The needle platen of a wafer probe station rides up and down two fixed posts behind its rear edge. We need the piece that joins the platen to a post's ball bush. Heights count from the platen's underside.

- Post: 25 mm, vertical, its axis 25 mm behind the platen's rear edge.
- Ball bush: bought, 40 mm outside, 59 mm long. It must not drop out.
- Platen: 12 mm aluminium under a 1.5 mm steel skin. The skin is a working surface, so this part may not pierce it or stand above it.
- With the platen at its highest, a 34 mm cap on the post has its lower face at +7 mm.
- With the platen at its lowest, the deck is at −79 mm.
- A cover sheet ends 27 mm to one side of the post's axis.
- In use, four jacks carry the platen; this guide holds it sideways.
- Two per station, 120 a year.

The bush is 59 mm long and the platen only 13.5 mm thick, so the block hangs down behind the platen, its top flush with the skin. It is milled from a block of 6061 and anodised black, with the bush's seat left bare.

The seat is bored from below to 39.98 mm, a light press on the bush. It ends under a 6 mm shoulder. Two M4 threads, 24 mm from the axis, take washers that overlap the bush's lower end and keep it in. The walls round the seat are 5 mm toward the platen and 6 mm elsewhere, which keeps the block 52 mm wide and 1 mm clear of the cover sheet.

A lip 12 mm thick reaches 20 mm under the platen. Two M5 screws go up through it, so the skin stays whole.

A recess in the top, 35 mm across and 8 mm deep, lets the post's cap sink in at full height with 1.5 mm to spare.

The model, in CadQuery:

```python
"""Guide block. About its post, z from the platen's underside; its lip is screwed up against the platen."""

import cadquery as cq

PITCH = {2: 0.4, 2.5: 0.45, 3: 0.5, 4: 0.7, 5: 0.8, 6: 1, 8: 1.25}
CLEARANCE = {2: 2.4, 2.5: 2.9, 3: 3.4, 4: 4.5, 5: 5.5, 6: 6.6}
COUNTERBORE = {2: 4.2, 2.5: 5, 3: 6, 4: 8, 5: 10}
SINK = {4: 5, 5: 5.5}  # the counterbore's usual depth
BUSH_GRIP = 0.02  # the ball bush's seat is bored so much under the bush's outside
PLATEN_BACK = 167
PLATEN_T = 12
SKIN_T = 1.5
GUIDE_Y = 192
GUIDE_D = 25
GUIDE_BLOCK_W, GUIDE_BLOCK_H, GUIDE_LIP, GUIDE_BOLT = 52, 73, 20, 16
GUIDE_BUSH = (GUIDE_D, 40, 59)
GUIDE_SEAT, KEEPER_R = GUIDE_BUSH[1] - BUSH_GRIP, 24  # two washers under the block keep its ball bush in
CAP_D = 34
CAP_ROOM, CAP_ROOM_DEPTH = CAP_D + 1, 8  # in the guide block, for the top of its travel


def slab(x0, x1, y0, y1, z0, z1):
    return cq.Workplane("XY", origin=(x0, y0, z0)).box(x1 - x0, y1 - y0, z1 - z0, centered=False)


def rod(d, z0, z1):
    return cq.Workplane("XY", origin=(0, 0, z0)).circle(d / 2).extrude(z1 - z0)


def drilled(d, depth, places):
    """Holes going up from places, a workplane with its points."""
    return places.circle(d / 2).extrude(depth)


def guide_bolts(z):
    y = PLATEN_BACK - GUIDE_Y - GUIDE_LIP / 2 - 2
    return cq.Workplane("XY", origin=(0, 0, z)).pushPoints([(GUIDE_BOLT, y), (-GUIDE_BOLT, y)])


def bush_keepers(z):
    return cq.Workplane("XY", origin=(0, 0, z)).polarArray(KEEPER_R, 45, 360, 2)


half, edge, top = GUIDE_BLOCK_W / 2, PLATEN_BACK - GUIDE_Y, PLATEN_T + SKIN_T
bottom = top - GUIDE_BLOCK_H
block = (
    slab(-half, half, edge, half, bottom, top)
    .union(slab(-half, half, edge - GUIDE_LIP, edge, -PLATEN_T, 0))
    .cut(rod(GUIDE_D + 1, bottom, top))
    .cut(rod(GUIDE_SEAT, bottom, bottom + GUIDE_BUSH[2]))
    .cut(rod(CAP_ROOM, top - CAP_ROOM_DEPTH, top))
    # blind M4 threads, with their core holes three pitches deeper
    .cut(drilled(4, 9, bush_keepers(bottom)))
    .cut(drilled(4 - PITCH[4], 9 + 3 * PITCH[4], bush_keepers(bottom)))
    # counterbored M5 holes through the lip
    .cut(drilled(CLEARANCE[5], PLATEN_T, guide_bolts(-PLATEN_T)))
    .cut(drilled(COUNTERBORE[5], SINK[5], guide_bolts(-PLATEN_T)))
)

result = block
```
